The core of a 6.86 N·m servo carries its motor, gear pins and output. z counts from the servo's base, x from its centre; axes lie at y = 0.

- Covers, 40.7 × 20.5, meet it at z 5.2 and 26.5. Four M2 screws each at (±17.7, ±7.6); the upper cover lands at 28.5.
- Motor Ø17 × 19 at x −9.7, front at 23.4 with a Ø5 nose up to 25.2, two M1.6 screws at y ±6.5. It gives off 3.6 W.
- Its Ø3.5 pinion reaches 28.8 and meshes with a Ø15.9 wheel at x −0.6, z 27.6–28.6, fitted sideways.
- Pin bushes: Ø7 at x −0.6, z 24.15–27.55; Ø3 at x −9.7, z 29.85–31.35, inside a turning Ø8 hollow with its roof at 31.4.
- Output bearing, bore 6, at x 10.35, z 29.9–33.4: 910 N. A Ø4 shaft turns inside it.
- Board top at 3.9, two M1.6 screws at (12.4, ±6.4), tall components at x 1–18.
- Splashes; 3,000 a year.

Heat and bearing load rule out plastic, and 3,000 a year doesn't repay a casting die. So the case is milled from 6061-T6 bar in two set-ups and anodised.

The journal and both bush seats are finished in the second set-up, which keeps the two gear pins and the output true to each other.

- The motor bore is Ø17.04, so only 0.02 mm of air separates motor and wall. The side wall is 1.73 mm, or 1.03 at the five cooling grooves.
- A Ø7 boss bridges the motor pinion and holds the Ø3 bush. It clears the turning hollow by 0.5 mm all round and by 0.3 mm at the top.
- A window 16.4 long and 1.6 high lets the Ø15.9 wheel slide in beneath the bosses.
- The output journal is Ø5.98 with a Ø4.3 bore for the shaft. Its Ø7.6 foot sees about 910 × 4.25 / 35 = 110 MPa.
- A bay beside the motor, open from below, clears the board's tall components.
- A spigot below and a step above locate the covers and carry their sealing rings.

CAD program (CadQuery, mm):

```python
"""Middle case."""

import cadquery as cq

LENGTH, WIDTH, CORNER_R = 40.7, 20.5, 1.5
LOW_SEAM = 5.2
LEDGE = 26.5
DECK_FACE = 27.4
PAD_TOP = 28.5
GROOVES, GROOVE_LOW, GROOVE_PITCH, GROOVE_W, GROOVE_DEPTH = 5, 9.3, 3.1, 1.4, 0.7
STEP_INSET = 1.15
STEP_R = 1.2
SCREW_X = 17.7
SCREW_Y = 7.6
SCREW_D = 2.0
CORNERS = [(i * SCREW_X, j * SCREW_Y) for i in (-1, 1) for j in (-1, 1)]
LEAD_IN, EDGE, SEAM_EDGE = 0.3, 0.15, 0.1
OUTPUT_X, LAST_CENTRES, FIRST_CENTRES = 10.35, 10.95, 9.1
CENTRE_X = OUTPUT_X - LAST_CENTRES
MOTOR_X = CENTRE_X - FIRST_CENTRES
FIRST_WHEEL_MODULE, FIRST_WHEEL_TEETH = 0.3, 51
FIRST_WHEEL_TIP_D = FIRST_WHEEL_MODULE * (FIRST_WHEEL_TEETH + 2)
FIRST_Z = 27.6
HAT_Z = 28.9
HOLLOW_H = 2.5
HAT_PINION_Z = HAT_Z + HOLLOW_H
SLIP = 0.02
END_FLOAT = 0.05
BUSH_SEAT_D = 3.0
BUSH_L = 1.5
CENTRE_SEAT_D = 7.0
CENTRE_BUSH_L = 3.4
CENTRE_BUSH_Z = FIRST_Z - END_FLOAT - CENTRE_BUSH_L
END_BUSH_Z = HAT_PINION_Z - END_FLOAT - BUSH_L
LOWER_BEARING_BORE, LOWER_BEARING_WIDTH = 6.0, 3.5  # 618/6: only this open width fits, a shielded 686 is 5 wide
OUTPUT_Z = 30.9
RECESS_H = 2.5
LOWER_Z = OUTPUT_Z + RECESS_H - LOWER_BEARING_WIDTH
MOTOR_FACE = 23.4
MOTOR_PILOT_H = 1.8
MOTOR_SCREW_Y = 6.5
SMALL_SCREW_D = 1.6
SMALL_HOLE_D = 1.8
SMALL_THREAD_L = 3.8
SMALL_DRILL_D = 1.25
SMALL_DRILL_L = 4.5
MOTOR_SCREWS = [(MOTOR_X, side * MOTOR_SCREW_Y) for side in (-1, 1)]
BOARD_Z = 2.9
BOARD_T = 1.0
BOARD_WIDE = (29.0, 17.0)
BOARD_LONG = (36.6, 8.6)
BOARD_RIM = 0.2
BOARD_SCREWS = [(12.4, side * 6.4) for side in (-1, 1)]
SPIGOT_Z = BOARD_Z + BOARD_T
PAD_X, PAD_Y, PAD_TIP_Y, PAD_TIP_X, PAD_R, PAD_HOLLOW = 13.8, 4.2, 7.7, 18.0, 0.6, 0.4
HEAD_SEAT_D, HEAD_SEAT_Z = 3.4, 26.0
MOTOR_BORE_D, MOTOR_BORE_EDGE, PILOT_ROOM_D, PILOT_ROOM_TOP = 17.04, 0.2, 6.4, MOTOR_FACE + MOTOR_PILOT_H + 0.2
BAY_X, BAY_STEP_X, BAY_END_X, BAY_Y, BAY_STEP_Y, BAY_R = 0.1, 11.0, 18.5, 8.2, 4.6, 3.1
LAND_CUT_X, LAND_CUT_Y = 12.2, 6.0  # takes the inner corners off the lands for the board's screws
CASE_THREAD_L, COVER_THREAD_L, DRILL_PAST, TAP_DRILL_D = 6.0, 4.0, 0.8, 1.6
BOSS_TOP, MOTOR_BOSS_D, CHAMBER_D, CHAMBER_TOP = HAT_PINION_Z - 0.3, 7.0, 4.2, 29.1
JOURNAL_D, JOURNAL_TOP, SHOULDER_D, SENSOR_BORE_D = LOWER_BEARING_BORE - SLIP, 33.2, 7.6, 4.3
WINDOW_L, WINDOW_H = FIRST_WHEEL_TIP_D + 0.5, 1.6  # the first wheel passes under both bosses
DECK_SEATS = [(CENTRE_X, CENTRE_SEAT_D, CENTRE_BUSH_Z, DECK_FACE), (MOTOR_X, BUSH_SEAT_D, END_BUSH_Z, BOSS_TOP)]


def level(z):
    return cq.Workplane("XY", origin=(0, 0, z))


def rim(part, z, radius, x=0.0):
    """The round edges of that radius about the upright axis at x, at height z."""
    centre = cq.Vector(x, 0, z)
    return part.edges("%CIRCLE").filter(
        lambda e: abs(e.radius() - radius) < 1e-4 and (e.Center() - centre).Length < 1e-4
    )


def case_outline(inset=0.0, radius=CORNER_R):
    return cq.Sketch().rect(LENGTH - 2 * inset, WIDTH - 2 * inset).vertices().fillet(radius)


def step_outline():
    """The step on which a cover is located and round which its sealing ring lies."""
    return case_outline(STEP_INSET, STEP_R)


def room(left, right, half_width, top, y=0.0):
    """A pocket in the middle case, from the spigot's face up to top."""
    return (
        level(SPIGOT_Z)
        .center((left + right) / 2, y)
        .rect(right - left, 2 * half_width)
        .extrude(top - SPIGOT_Z)
        .edges("|Z")
        .fillet(BAY_R)
    )


def pads():
    """The four raised corners of the deck, hollowed toward the gears."""
    x, y = LENGTH / 2 - STEP_INSET, WIDTH / 2 - STEP_INSET
    pad = (
        level(DECK_FACE)
        .moveTo(PAD_X, PAD_TIP_Y)
        .sagittaArc((PAD_TIP_X, PAD_Y), PAD_HOLLOW)
        .lineTo(x, PAD_Y)
        .lineTo(x, y)
        .lineTo(PAD_X, y)
        .close()
        .extrude(PAD_TOP - DECK_FACE)
    )
    pad = pad.edges("|Z").edges("not >(1,1,0)").fillet(PAD_R)
    pad = pad.edges("|Z").edges(">(1,1,0)").fillet(STEP_R)
    pad = pad.faces(">Z").edges().chamfer(EDGE)
    return pad.mirror("XZ", union=True).mirror("YZ", union=True)


# Grooved body, with the spigot for the bottom cover and the step and pads for the top cover
case = (
    level(LOW_SEAM)
    .placeSketch(case_outline())
    .extrude(LEDGE - LOW_SEAM)
    .faces("<Z or >Z")
    .edges()
    .chamfer(SEAM_EDGE)
)
groove = (
    level(GROOVE_LOW)
    .placeSketch(case_outline(-GROOVE_DEPTH))
    .extrude(GROOVE_W)
    .cut(level(GROOVE_LOW).placeSketch(case_outline(GROOVE_DEPTH)).extrude(GROOVE_W))
)
for k in range(GROOVES):
    case = case.cut(groove.translate((0, 0, k * GROOVE_PITCH)))
spigot = (
    level(SPIGOT_Z)
    .placeSketch(step_outline())
    .extrude(LOW_SEAM - SPIGOT_Z)
    .faces("<Z")
    .edges()
    .chamfer(EDGE)
)
step = level(LEDGE).placeSketch(step_outline()).extrude(DECK_FACE - LEDGE)
case = case.union(spigot).union(step).union(pads())

# Bosses for the end pin, over the motor pinion, and for the lower bearing
for x, d, top in ((MOTOR_X, MOTOR_BOSS_D, BOSS_TOP), (OUTPUT_X, SHOULDER_D, LOWER_Z), (OUTPUT_X, JOURNAL_D, JOURNAL_TOP)):
    case = case.union(level(DECK_FACE).moveTo(x, 0).circle(d / 2).extrude(top - DECK_FACE))
case = rim(case, BOSS_TOP, MOTOR_BOSS_D / 2, MOTOR_X).chamfer(LEAD_IN)
case = rim(case, JOURNAL_TOP, JOURNAL_D / 2, OUTPUT_X).chamfer(LEAD_IN)
case = case.cut(level(DECK_FACE).center(CENTRE_X, 0).box(WINDOW_L, WIDTH, WINDOW_H, centered=(True, True, False)))

# From above: bush seats, motor screws, the way for the sensor shaft, threads for the top cover
for x, d, floor, mouth in DECK_SEATS:
    case = case.cut(level(floor).moveTo(x, 0).circle(d / 2).extrude(mouth - floor))
    case = rim(case, mouth, d / 2, x).chamfer(EDGE)
case = (
    case.copyWorkplane(level(DECK_FACE))
    .pushPoints(MOTOR_SCREWS)
    .cboreHole(SMALL_HOLE_D, HEAD_SEAT_D, DECK_FACE - HEAD_SEAT_Z, DECK_FACE - MOTOR_FACE)
    .copyWorkplane(level(JOURNAL_TOP))
    .pushPoints([(OUTPUT_X, 0)])
    .cskHole(SENSOR_BORE_D, SENSOR_BORE_D + 2 * EDGE, 90, JOURNAL_TOP - MOTOR_FACE)
    .copyWorkplane(level(PAD_TOP))
    .pushPoints(CORNERS)
    .cskHole(SCREW_D, SCREW_D + 2 * EDGE, 90, COVER_THREAD_L)
    .copyWorkplane(level(PAD_TOP))
    .pushPoints(CORNERS)
    .hole(TAP_DRILL_D, COVER_THREAD_L + DRILL_PAST)
)

# From below: motor bore, rooms for the motor's nose and pinion, bay, threads for the bottom cover and the board
case = case.cut(level(SPIGOT_Z).moveTo(MOTOR_X, 0).circle(MOTOR_BORE_D / 2).extrude(MOTOR_FACE - SPIGOT_Z))
case = rim(case, SPIGOT_Z, MOTOR_BORE_D / 2, MOTOR_X).chamfer(MOTOR_BORE_EDGE)

# The room for the board's tall parts and the sensor shaft; beside its narrow end stand the lands for the board's screws
bay = room(BAY_X, BAY_STEP_X, BAY_Y, MOTOR_FACE).union(room(BAY_X + 1, BAY_END_X, BAY_STEP_Y, MOTOR_FACE))
case = case.cut(bay)

# Keeps the case off the board's tracks; at the back, where the Hall tracks run, it reaches the board's edge
wide_left = BOARD_RIM - BOARD_WIDE[0] / 2
board_relief = (
    room(wide_left, BAY_STEP_X, BAY_Y, LOW_SEAM)
    .union(room(wide_left, BAY_STEP_X, BAY_Y, LOW_SEAM, BOARD_WIDE[1] / 2 - BAY_Y))
    .union(room(BOARD_RIM - BOARD_LONG[0] / 2, 0, BOARD_LONG[1] / 2 - BOARD_RIM, LOW_SEAM))
    .union(room(BAY_X, LAND_CUT_X, LAND_CUT_Y, LOW_SEAM))
)
case = case.cut(board_relief)

for points, d, depth in (([(MOTOR_X, 0)], PILOT_ROOM_D, PILOT_ROOM_TOP - SPIGOT_Z), ([(MOTOR_X, 0)], CHAMBER_D, CHAMBER_TOP - SPIGOT_Z),
                         (CORNERS, SCREW_D, CASE_THREAD_L), (CORNERS, TAP_DRILL_D, CASE_THREAD_L + DRILL_PAST),
                         (BOARD_SCREWS, SMALL_SCREW_D, SMALL_THREAD_L), (BOARD_SCREWS, SMALL_DRILL_D, SMALL_DRILL_L)):
    case = case.cut(level(SPIGOT_Z).pushPoints(points).circle(d / 2).extrude(depth))

result = case
```
